Rinse water, at most 8.5 l/min, leaves a wafer bowl through an opening in its underside, and this part collects it and hands it to a drain tube. Its datum is the bowl's axis, which falls 10° rearward, and the rear edge of the bowl's wall: the wall is 252 mm across outside, its opening measures 32 × 104 mm with 8.5 mm corners and is centred 60 mm in front of that edge, and the tube, 25.4 mm outside with a 1.6 mm wall, runs rearward parallel to the axis and 147 mm below it. Valves under the bowl limit the depth to 168 mm below the axis, and nothing may pass the wall's rear edge, where another weld lies. It joins wall and tube without leaks, carries no pressure, and meets deionised water and gas at up to 82 °C, in a quantity of 300 a year.

The trough must empty a bowl without holding water itself. I mill it from one block of 316L, 44 × 116 mm, and electropolish it, so the only welds are those to the bowl and the tube.

Its top is hollowed to the wall's 126 radius, and its inside matches the bowl's opening, so water meets no step. The seam between them is welded from inside the bowl, all round the opening, and dressed flush: a weld on the outside alone would leave a gap 6 wide that holds water. The walls are 6 thick; the rear one ends 2 before the wall's edge. The inside corners have a radius of 8.5, which a 16 mm cutter can sweep at this depth.

The floor lies 158 below the axis and falls rearward with the bowl. The outlet, 21.5 across, comes within 0.25 of it, so almost nothing stays behind. At 8.5 l/min the water needs 142 cm³/s / 3.63 cm² = 0.39 m/s through a full outlet. Past its sharp edge, with a flow coefficient of 0.6, that takes (0.39 / 0.6)² / 2g = 22 mm of head above the outlet's middle. The trough then stands full at its rear end, but the water stays 2 below the inside of the bowl. The tube enters a seat 4 deep and butts on a shoulder 2 thick, which sets its position for welding. But a weld round the tube's outside leaves the gap in the seat open to the water, and so the seat must go: the rear wall has to be milled back by 4 round a neck as wide as the tube, and the tube butt welded to that neck, right through.

CAD program (CadQuery, mm):

```python
"""Drain trough.

The origin lies on the bowl's axis, 97 in front of the rear edge of the bowl's wall.
y points rearward along the axis, and z away from it, down through the trough.
"""

import cadquery as cq

BOWL_BORE = 246
BOWL_WALL = 3
BOWL_R = BOWL_BORE / 2 + BOWL_WALL
MANIFOLD_L = 162
TROUGH_Y, TROUGH_L, TROUGH_W, TROUGH_WALL, TROUGH_R, TROUGH_FLOOR, TROUGH_WAY, OUTLET_R = 37, 116, 44, 6, 163, 158, 21.5, 147
OUTLET_D = 25.4
TROUGH_SEAT = 4


def oblong(x, y, width, length, radius, start, end):
    return (
        cq.Workplane("XY", origin=(x, y, start))
        .rect(width, length)
        .extrude(end - start)
        .edges("|Z")
        .fillet(radius)
    )


TROUGH_SHAPE, TROUGH_ROOM = (0, TROUGH_Y, TROUGH_W, TROUGH_L, 3), (0, TROUGH_Y, TROUGH_W - 2 * TROUGH_WALL, TROUGH_L - 2 * TROUGH_WALL, 8.5)
TROUGH_MOUTH, TUBE_SEAT = (0, TROUGH_Y + TROUGH_L / 2, OUTLET_R), (OUTLET_D + 0.1, TROUGH_SEAT)


def saddle(shape, top, radius=BOWL_R):
    """A block that is hollowed to the outside of the bowl's wall."""
    shell = cq.Workplane("XZ").circle(radius).extrude(MANIFOLD_L, both=True)
    return oblong(*shape, radius - 10, top).cut(shell)


seat_diameter, seat_depth = TUBE_SEAT
mouth = cq.Workplane("XZ", origin=TROUGH_MOUTH)

result = (
    saddle(TROUGH_SHAPE, TROUGH_R)
    .cut(oblong(*TROUGH_ROOM, 0, TROUGH_FLOOR))
    .cut(mouth.circle(seat_diameter / 2).extrude(seat_depth))
    .cut(mouth.circle(TROUGH_WAY / 2).extrude(2 * TROUGH_WALL))
)
```
